This part holds the servo motor that turns the ball screw of a router's moving table; 30 are needed a year. All heights are from the screw's axis. It joins the rear face of a 177.8 mm square steel cross tube, whose top lies 82 mm below the axis. The motor has a 180 mm square flange, a 114.3 mm pilot 3 mm high, four M12 screws on a 200 mm circle at 45°, and a 76 mm shaft. The shaft runs forward into a coupling that ends 15 mm ahead of the tube's rear face and must grip at least 35 mm. A bellows 236 mm wide ends on the front of this part, from 37 mm below the axis to 71 mm above. The motor weighs 13.5 kg and peaks at about 53 N m. The shaft must line up with screw supports already seated on the base.

Alignment decides the process. A plate machined beforehand would move as it is welded, so this one is plasma cut from 25.4 mm S235 and welded to the tube. It is then faced to 22 mm, bored and tapped on the finished base, from the seats of the screw supports.

At 22 mm the coupling grips 76 − 15 − 22 = 39 mm of shaft, and the M12 threads get almost two diameters.

The plate is 260 mm wide and rises 100 mm above the axis, so it backs the whole bellows end and the motor's flange. It reaches 200 mm down, which laps the tube by 118 mm for the welds. The bore is 114.35 mm, 0.05 mm over the pilot, with a 0.5 mm lead-in. The outer corners have a 10 mm radius.

CAD program (build123d, mm):

```python
"""Y motor plate. Faced and bored on the welded base, in line with the seats of the screw's supports.

Drawn lying down: the origin is on the screw's axis in the motor's face, heights run along y, and z points back to the motor."""

import math
from collections import namedtuple
from build123d import *

FACED = 22  # inch plate, milled flat when its frame is welded and stress relieved
PLAY = 0.05
LEAD_IN = 0.5
Servo = namedtuple("Servo", "frame length flange pilot pilot_h pcd screw shaft shaft_l plug")
Y_SERVO = Servo(180, 160, 18, 114.3, 3, 200, 12, 35, 76, 36)  # 2.9 kW
Y_PLATE_W, Y_PLATE_UP, Y_PLATE_DOWN = 260, 100, 200
UP = (0, 0, 1)
CUT = Mode.SUBTRACT
HANG = (Align.CENTER, Align.CENTER, Align.MAX)


def polar(r, angle):
    return r * math.cos(math.radians(angle)), r * math.sin(math.radians(angle))


def ring(pcd, count, start=0):
    return [polar(pcd / 2, start + 360 * k / count) for k in range(count)]


def at_z(z, points):
    return [(x, y, z) for x, y in points]


def facing(way, points):
    """A place at each point, its z along the way."""
    return [Location(Plane(point, z_dir=way)) for point in points]


def drill(way, points, d, depth):
    """Holes into a face that looks along the way."""
    with Locations(*facing(way, points)):
        Cylinder(d / 2, depth, align=HANG, mode=CUT)


def seat(way, point, d, depth):
    """A bore that fits, with its lead-in."""
    drill(way, [point], d, depth)
    with Locations(*facing(way, [point])):
        Cone(d / 2 - LEAD_IN, d / 2 + LEAD_IN, 2 * LEAD_IN, align=HANG, mode=CUT)


def oblong(plane, w, h, radius, middle=(0, 0)):
    with BuildSketch(plane) as sketch, Locations(middle):
        RectangleRounded(w, h, radius) if radius else Rectangle(w, h)
    return sketch.sketch


def flange_holes(servo):
    return ring(servo.pcd, 4, 45)


with BuildPart() as plate:
    extrude(oblong(Plane.XY, Y_PLATE_W, Y_PLATE_UP + Y_PLATE_DOWN, 10, (0, (Y_PLATE_UP - Y_PLATE_DOWN) / 2)), -FACED)
    seat(UP, (0, 0, 0), Y_SERVO.pilot + PLAY, FACED)
    drill(UP, at_z(0, flange_holes(Y_SERVO)), Y_SERVO.screw, FACED)

result = plate.part
```
